Motor leads cross a 4 mm thick cast aluminium wall through curved windows, and something must keep them off the metal edges and hinder brake dust. Each window is nominally 10 mm wide, but its 2° of casting draft leaves 9.9 mm at the brake's side of the wall and 9.6 mm at the other. It follows a 39.5 mm radius about the motor's axis and has round ends whose centres lie 34° apart. One window passes three 3 mm leads on a 40 mm radius, at -15, 0 and 15° from its middle; the other two pass a pair of leads up to 1.3 mm thick each. The place is warm from the winding and vibrates. With three windows in a motor, 9,000 pieces are needed a year, preferably of one kind.

Silicone stands the warmth and is soft enough to push in by hand. The part is flat, so a steel-rule die cuts it from 3 mm sheet, and no mould is needed. At 3 mm it lies within the 4 mm wall.

Its outline is the window's own curve made 11 mm wide: 0.5 mm too large all round for the nominal window, and about 0.6 mm with the draft. That squeeze holds it in place without glue or a lip, and closes the three 3 mm holes onto the power leads. In the other two windows the thin pair shares the middle hole, so one shape serves all three. There the pair is guarded from the edge but not gripped, and the two unused holes stay open; this hinders dust rather than sealing it out.

The part in FreeCAD (millimetres):

```python
"""Lead grommet."""

import math

import FreeCAD as App
import Part
from FreeCAD import Vector

WINDOW_ANGLES, WINDOW_R, WINDOW_W, WINDOW_SPAN = (90, 210, 330), 39.5, 10, 34
LEAD_D, LEAD_R, GROMMET_T, GROMMET_SQUEEZE = 3, 40, 3, 1  # the phase leads in their grommet
PHASE_ANGLES = (105, 90, 75)


def polar(radius, angle):
    return Vector(radius * math.cos(math.radians(angle)), radius * math.sin(math.radians(angle)), 0)


def ring_of(radius, angles):
    return [polar(radius, angle) for angle in angles]


def window_outline(width):
    """A window for leads in the cast wall, drawn about the motor's axis; its middle lies toward +X."""
    half = WINDOW_SPAN / 2
    out_start, out_middle, out_end = ring_of(WINDOW_R + width / 2, (-half, 0, half))
    in_start, in_middle, in_end = ring_of(WINDOW_R - width / 2, (-half, 0, half))
    end_tip = polar(WINDOW_R, half) + polar(width / 2, half + 90)
    start_tip = polar(WINDOW_R, -half) + polar(width / 2, -half - 90)
    arcs = [
        Part.Arc(out_start, out_middle, out_end),
        Part.Arc(out_end, end_tip, in_end),
        Part.Arc(in_end, in_middle, in_start),
        Part.Arc(in_start, start_tip, out_start),
    ]
    return Part.Face(Part.Wire([arc.toShape() for arc in arcs]))


# Squeezed into a window, it grips the phase leads, or guards a pair of thin leads in its middle hole
grommet = window_outline(WINDOW_W + GROMMET_SQUEEZE).extrude(Vector(0, 0, GROMMET_T))
for point in ring_of(LEAD_R, [angle - WINDOW_ANGLES[0] for angle in PHASE_ANGLES]):
    grommet = grommet.cut(Part.makeCylinder(LEAD_D / 2, GROMMET_T, point))

result = grommet
Part.show(result)
```
